We need the side wall of a driverless forklift's chassis, 300 a year, two per truck. Positions are (x forward of the front axle, z above the ground) in mm.

- It stands on a floor plate at z 65 and is joined to cross walls inside.
- A 50 mm axle passes through at (0, 105). A close bore in a 50 mm cheek plate on the inside holds it and takes the wheel's load of up to 21 kN. The tyre runs 4 mm outside the wall.
- Plastic covers meet it along a line from (−1020, 290) up to (−992, 1130), over a crown at about (−842, 1137), and down to (−208, 1036).
- A rear skirt joins at x −1065, between z 183 and 290.
- A safety scanner looks out below z 183, behind x −1005.
- One side takes a charging socket and the other a fan: 69 mm body at (−533, 852), M5 screws on 78 x 98 mm.

The wall closes the chassis box and backs the cheek that holds the axle, so it is a flat 15 mm S355 plate, laser cut. All its shape is in the outline, which costs nothing extra to cut.

The top and rear edges follow the cover line, so no separate frame is needed there. At the lower rear corner the plate steps back to x −1005 below z 183, which opens the scanner's window. Above it, a tongue runs on to x −1065 to meet the skirt. The front edge slopes from the axle nose up to the deck, and the nose dips to z 40 to surround the axle.

The axle hole is 50.4 mm, looser than the cheek's bore, so the cheek alone locates the axle. The socket and the fan share one 70 mm hole and four M5 threads. Every hole goes straight through, so the same plate serves both sides of the truck.

The part in OpenSCAD (millimetres):

```openscad
// Side plate, drawn lying flat: x is forward of the front axle, y is the height above the ground (the brief's z), and z runs through the thickness.

$fn = 96;
eps = 0.01;

EDGE_BREAK = 0.25;  // pieces too large to tumble have their cut edges broken at 45 degrees, with a hand beveller; screw holes are only deburred
SCREW_HOLE_D = 25;

SIDE_T = 15;
REAR_X = -1245;
CORNER_R = 180;
CORNER_X = REAR_X + CORNER_R;
FLOOR_Z = 45;
FLOOR_T = 20;
FLOOR_TOP = FLOOR_Z + FLOOR_T;
SKIRT_TOP = 290;
WINDOW_TOP = 183;
WINDOW_X = -1005;
SEAM_LOW_X = -1020;
SEAM_HIGH_X = -995;
SEAM_R = 45;
SEAM_TOP_R = 58;
NOSE_LOW = [78, 40];
NOSE_HIGH = [-197, 1033];
SOCKET_AT = [-533, 852];
SOCKET_D = 70;
SOCKET_HOLES = grid(78, 98);
AXLE_Z = 105;
STUB_D = 50;
SHOULDER_R = 50;
TOP_DRAFT = 3;
CREST = [-857, 1186];
CREST_R = 600;
DECK_SLOPES = [6, 13];
DECK_KNEE_X = -480;
DECK_KNEE_R = 1500;

function grid(a, b) = [for (i = [-1, 1], j = [-1, 1]) [i * a / 2, j * b / 2]];

function spot(corner) = [corner[0], corner[1]];
function radius(corner) = len(corner) > 2 ? corner[2] : 0;
function way(a, b) = (spot(b) - spot(a)) / norm(spot(b) - spot(a));
function turn(a, b) = atan2(a[0] * b[1] - a[1] * b[0], a * b);

// Where the lines along a and b meet once both are moved to their right by distance.
function shifted(here, a, b, distance) =
    spot(here) + [a[1] + b[1], -a[0] - b[0]] * distance / (1 + a * b);

// The open line of corners, moved to its right by distance.
function beside(corners, distance) = [
    for (k = [0 : len(corners) - 1])
        let (
            last = len(corners) - 1,
            i = max(k - 1, 0),
            j = min(k, last - 1),
            a = way(corners[i], corners[i + 1]),
            b = way(corners[j], corners[j + 1]),
            p = shifted(corners[k], a, b, distance),
            r = radius(corners[k])
        )
        [p[0], p[1], r > 0 ? r + sign(turn(a, b)) * distance : 0]
];

// Points of one corner of a counterclockwise outline, moved inwards by inset.
// A corner without a radius is cut flat by EDGE_BREAK; eps keeps its two points apart when inset.
function corner_points(before, here, after, inset) =
    let (
        a = way(before, here),
        b = way(here, after),
        t = turn(a, b),
        rounded = radius(here) > 0,
        r = sign(t) * (rounded ? radius(here) : EDGE_BREAK + eps),
        steps = rounded ? $fn / 4 : 1,
        centre = shifted(here, a, b, -r),
        start = atan2(a[1], a[0]) - 90
    )
    [for (i = [0 : steps])
        let (angle = start + t * i / steps)
        centre + (r - inset) * [cos(angle), sin(angle)]];

// Lines and tangent arcs through corners [x, y] or [x, y, radius].
function outline(corners, inset = 0) =
    let (count = len(corners))
    [for (k = [0 : count - 1])
        each corner_points(corners[(k + count - 1) % count], corners[k], corners[(k + 1) % count], inset)];

CREST_CORNER = [
    CREST[0] + CREST_R * sin((DECK_SLOPES[0] - TOP_DRAFT) / 2) / cos((DECK_SLOPES[0] + TOP_DRAFT) / 2),
    CREST[1] - CREST_R + CREST_R * cos((DECK_SLOPES[0] - TOP_DRAFT) / 2) / cos((DECK_SLOPES[0] + TOP_DRAFT) / 2)
];
DECK_KNEE_Z = CREST_CORNER[1] - (DECK_KNEE_X - CREST_CORNER[0]) * tan(DECK_SLOPES[0]);

function hood_z(x) = CREST_CORNER[1] + (x - CREST_CORNER[0]) * tan(TOP_DRAFT);
function deck_z(x) = DECK_KNEE_Z - (x - DECK_KNEE_X) * tan(DECK_SLOPES[1]);

function crown(start_x, end_x) = [
    [start_x, hood_z(start_x)],
    [CREST_CORNER[0], CREST_CORNER[1], CREST_R],
    [DECK_KNEE_X, DECK_KNEE_Z, DECK_KNEE_R],
    [end_x, deck_z(end_x)]
];

SIDE_TOP = beside(crown(SEAM_HIGH_X, NOSE_HIGH[0]), SHOULDER_R);

PLATE = [
    [WINDOW_X, FLOOR_TOP],
    [-100, FLOOR_TOP, 30],
    [-55, NOSE_LOW[1], 30],
    [NOSE_LOW[0], NOSE_LOW[1], 45],
    [SIDE_TOP[3][0], SIDE_TOP[3][1], 60],
    SIDE_TOP[2],
    SIDE_TOP[1],
    [SIDE_TOP[0][0], SIDE_TOP[0][1], SEAM_TOP_R],
    [SEAM_LOW_X, SKIRT_TOP, SEAM_R],
    [CORNER_X, SKIRT_TOP],
    [CORNER_X, WINDOW_TOP],
    [WINDOW_X, WINDOW_TOP, 8]
];

// A plate with all its outside edges broken, skinned with triangles over four outlines.
module broken_plate(corners, thickness, size) {
    full = outline(corners);
    inner = outline(corners, size);
    n = len(full);
    points = concat(
        [for (p = inner) [p[0], p[1], 0]],
        [for (p = full) [p[0], p[1], size]],
        [for (p = full) [p[0], p[1], thickness - size]],
        [for (p = inner) [p[0], p[1], thickness]]
    );
    faces = concat(
        [[for (i = [0 : n - 1]) i]],
        [for (k = [0 : 2], i = [0 : n - 1])
            let (j = (i + 1) % n)
            each [
                [k * n + i, (k + 1) * n + i, (k + 1) * n + j],
                [k * n + i, (k + 1) * n + j, k * n + j]
            ]],
        [[for (i = [n - 1 : -1 : 0]) 3 * n + i]]
    );
    polyhedron(points = points, faces = faces, convexity = 6);
}

// A through hole; the rims of holes under SCREW_HOLE_D are left sharp.
module drill(d, at) {
    r = d / 2;
    size = d < SCREW_HOLE_D ? 0 : EDGE_BREAK;
    translate(at)
        if (size > 0)
            rotate_extrude()
                polygon([
                    [0, -eps],
                    [r + size + eps, -eps],
                    [r, size],
                    [r, SIDE_T - size],
                    [r + size + eps, SIDE_T + eps],
                    [0, SIDE_T + eps]
                ]);
        else
            translate([0, 0, -eps])
                cylinder(h = SIDE_T + 2 * eps, r = r);
}

difference() {
    broken_plate(PLATE, SIDE_T, EDGE_BREAK);
    drill(STUB_D + 0.4, [0, AXLE_Z, 0]);
    drill(SOCKET_D, [SOCKET_AT[0], SOCKET_AT[1], 0]);
    for (hole = SOCKET_HOLES)
        drill(5, [SOCKET_AT[0] + hole[0], SOCKET_AT[1] + hole[1], 0]);
}
```
